We need 288 of these a year. Each carries one guide roller of a camera dolly between two lugs, and must let a fitter set how hard the roller presses on its rail.

Measure from the middle between the lugs. Their inner faces are at 10.05 mm each way and their outer faces at 17.5. The near lug has an 11 mm reamed bore, the far lug a 6 mm one on the same line. The roller turns on two bearings of 8 mm bore. With spacer and shims their inner rings make a stack 20 mm long, which must be held still.

The roller needs at least 0.6 mm of adjustment either way, then a firm lock. The axle must come out through the near lug with the dolly on its track. Allow 150 N in running and 2 kN in a crash at the track's end. It works in rain.

Adjustment and easy removal both point to an eccentric pin. I turn it from cold-drawn 303 stainless, which needs no coating on its fits.

The head is 10.97 mm across and the tip 5.97, both on the lugs' line. Between them the 7.97 mm journal is plunged 0.8 mm off centre, so a turn moves the roller up to 0.8 mm either way. The journal still lies within the head's outline, so the axle draws out through the 11 mm bore. With all four bogies fitted alike, one axle of a dolly's 24 would lack the room for that: the chassis's side plate would stand 25.5 mm from its head, and it needs 34.5 to leave the near lug. I therefore have the rear bogie whose lugs hold it fitted turned end for end, so that this head faces away from the chassis. A slot 2 mm wide in the head takes a screwdriver.

The journal is 19.85 mm long, 0.15 shorter than the stack. The tip ends 0.5 mm inside the far lug's outer face. An M4 screw in the tip therefore pulls the head against the rings, and the rings against the lug, which locks the setting.

In the crash each end takes 1 kN. Around the M4 thread the tip keeps 15 mm², so shear is about 65 MPa. Bending is worse: the lug holds the tip on average 3.65 mm beyond the journal's end, and 3.65 N m on a section modulus of 16.7 mm³ make about 220 MPa. The screw, tightened to 1.5 N m, pulls about 1.9 kN and adds 120. Annealed 303 yields at about 240 MPa, 100 short of that sum, so the bar is cold drawn, with a yield of at least 400.

The model, in build123d:

```python
"""Roller axle, of cold-drawn 303 stainless with a yield of at least 400 MPa."""

from functools import cache
from build123d import *

LUG_W = 35
ROLLER_W = 18
ROLLER_THROW, ROLLER_HEAD, ROLLER_JOURNAL, ROLLER_TIP, ROLLER_SLOT = 0.8, 11, 7.97, 6, 1.5  # turning the eccentric axle sets how hard the roller presses on the rail
THREADS = {3: (0.5, 3.4, 5.5, 5.7, 2.5), 4: (0.7, 4.5, 7, 7.6, 3), 5: (0.8, 5.5, 8.5, 9.5, 4), 6: (1, 6.6, 10, 10.5, 5), 8: (1.25, 9, 13, 14, 6), 10: (1.5, 11, 16, 17.5, 8), 12: (1.75, 13.5, 18, 21, 10)}
X, Y, Z = Vector(1, 0, 0), Vector(0, 1, 0), Vector(0, 0, 1)
CUT = Mode.SUBTRACT
HOLES, PROFILES = [], []  # the holes and turned sections of the pieces built so far, for the machine programs


def facing(at, along):
    return Location(Plane(Vector(at), z_dir=along))


def outline(points, r=0):
    """A polygon through (u, v) or (u, v, corner radius)."""
    with BuildSketch() as sketch:
        with BuildLine():
            Polyline(*[p[:2] for p in points], close=True)
        make_face()
        for p in points:
            if radius := p[2] if len(p) > 2 else r:
                fillet(sketch.vertices().sort_by_distance((p[0], p[1], 0))[0], radius)
    return sketch.sketch


def oblong(u0, u1, v0, v1, r=0):
    return outline([(u0, v0), (u1, v0), (u1, v1), (u0, v1)], r)


def prism(sketch, axis, lo, hi, mode=Mode.ADD):
    """Extrudes a sketch drawn in y-z, x-z or x-y along the third axis."""
    plane, way = {"x": (Plane.YZ.offset(lo), X), "y": (Plane.XZ.offset(-lo), Y), "z": (Plane.XY.offset(lo), Z)}[axis]
    extrude(plane * sketch, amount=hi - lo, dir=way, mode=mode)


def block(x0, x1, y0, y1, z0, z1, r=0, mode=Mode.ADD):
    prism(oblong(x0, x1, y0, y1, r), "z", z0, z1, mode)


def rod(points, along, d, length, mode=Mode.ADD):
    with Locations(*[facing(p, along) for p in points]):
        Cylinder(d / 2, length, align=(Align.CENTER, Align.CENTER, Align.MIN), mode=mode)


def turned(points, lead=0.5, mode=Mode.ADD, plane=Plane.XY):
    """Revolves (radius, z) or (radius, z, corner radius), listed anticlockwise; square outside corners get a lead-in chamfer."""
    section = []
    for before, here, after in zip(points[-1:] + points, points, points[1:] + points):
        a, b = Vector(*here[:2]) - Vector(*before[:2]), Vector(*after[:2]) - Vector(*here[:2])
        if lead and here[0] and len(here) == 2 and min(a.length, b.length) > 2.8 * lead and a.normalized().cross(b.normalized()).Z > 0.99:
            section += [tuple(Vector(*here) + step.normalized() * lead)[:2] for step in (-a, b)]
        else:
            section.append(here)
    PROFILES.append(outline(section))
    revolve(plane.location * (Plane.XZ * PROFILES[-1]), Axis(plane.origin, plane.z_dir), mode=mode)


def drilled(points, along, d, depth, **how):
    HOLES.extend(dict(at=Vector(p), along=along, d=d, depth=depth, **how) for p in points)
    rod(points, along, d, depth, CUT)


def tapped(points, along, m, depth, blind=True):
    """A thread so deep; a blind one is drilled three pitches deeper."""
    pitch = THREADS[m][0]
    drilled(points, along, m, depth, pitch=pitch, blind=blind)
    if blind:
        rod(points, along, m - pitch, depth + 3 * pitch, CUT)


def roller_axle_section(middle):
    head, tip, stack = ROLLER_HEAD / 2 - 0.015, ROLLER_TIP / 2 - 0.015, ROLLER_W / 2 + 1
    return [(0, 0.5 - LUG_W / 2), (tip, 0.5 - LUG_W / 2, 0.4), (tip, 0.15 - stack, 0), (middle, 0.15 - stack, 0), (middle, stack), (head, stack, 0), (head, LUG_W / 2 + 2, 2), (0, LUG_W / 2 + 2)]


@cache
def make_roller_axle():
    """A screwdriver turns it to set the roller on the rail; the screw in its tip then clamps it, with both inner rings, to the far lug."""
    section = roller_axle_section(3.1)
    low, high, top = (section[k][1] for k in (3, 4, -1))
    with BuildPart() as part:
        turned(section, 0)
        rod([(0, -ROLLER_THROW, low)], Z, ROLLER_JOURNAL, high - low)
        block(-ROLLER_HEAD, ROLLER_HEAD, -1, 1, top - ROLLER_SLOT, top, mode=CUT)
        tapped([(0, 0, section[0][1])], Z, 4, 11)
    return part.part


result = make_roller_axle()
```
